A textile corset holds a child's waist against the back frame of an exoskeleton. It needs something firm behind it, or it would hang on four points.

Heights are above the hip axis, widths from the middle. Four standoffs, 8 mm across flats with M5 threads, end in one plane at ±30 mm, heights 102 and 185. Screws with 15 mm washers come from the child's side, through corset and lining, into them. The corset reaches from 45 to 202 mm high. Its back is flat to 52 mm each side, then curves forward round the child. A back pad begins at 206 mm. Between the standoff ends and the lining there are 2 mm.

When a stumble is caught, the child's back is pushed with up to 500 N. Sweat and cleaning agents reach this place. 60 a year.

The job is to spread four screw points over the waist. A flat plate 108 mm wide backs the corset's flat part over its whole width and ends 2 mm past it on each side. It runs from 80 to 198 mm high, 4 mm short of the corset's top edge and 8 mm below the pad. The corset's lowest 35 mm hang below the plate and rest on nothing firm. A 20 mm steel tube of the back frame crosses 6.5 mm behind them, and a hard push can press the cloth onto it.

The space gives a thickness of 2 mm. Over 108 by 118 mm, 500 N is 0.039 MPa. Across the 83 mm between upper and lower screws that makes 34 N mm per millimetre of width, or about 50 MPa on average. It is higher close to the screws, but 6061-T6 yields near 240 MPa.

Corners are rounded to 14 mm so that they don't print through the cloth. Four 5.5 mm clearance holes are cut with the outline by laser, and no bend or thread is needed. Tumbling breaks the edges that would chafe the lining, and anodising keeps sweat off the metal.

The part in CadQuery (millimetres):

```python
"""Lumbar plate. Backs the corset"""

import cadquery as cq

LUMBAR_SCREWS = [(s * 30, z) for s in (-1, 1) for z in (102, 185)]
LUMBAR_T = 2
LUMBAR_HALF = 54
LUMBAR_Z = (80, 198)

CLEAR = {3: 3.4, 4: 4.5, 5: 5.5, 6: 6.6, 8: 8.5}

result = (
    cq.Workplane("XY", origin=(0, sum(LUMBAR_Z) / 2, 0))
    .rect(2 * LUMBAR_HALF, LUMBAR_Z[1] - LUMBAR_Z[0])
    .extrude(LUMBAR_T)
    .edges("|Z")
    .fillet(14)
    .faces(">Z")
    .workplane(origin=(0, 0, 0))
    .pushPoints(LUMBAR_SCREWS)
    .hole(CLEAR[5])
)
```
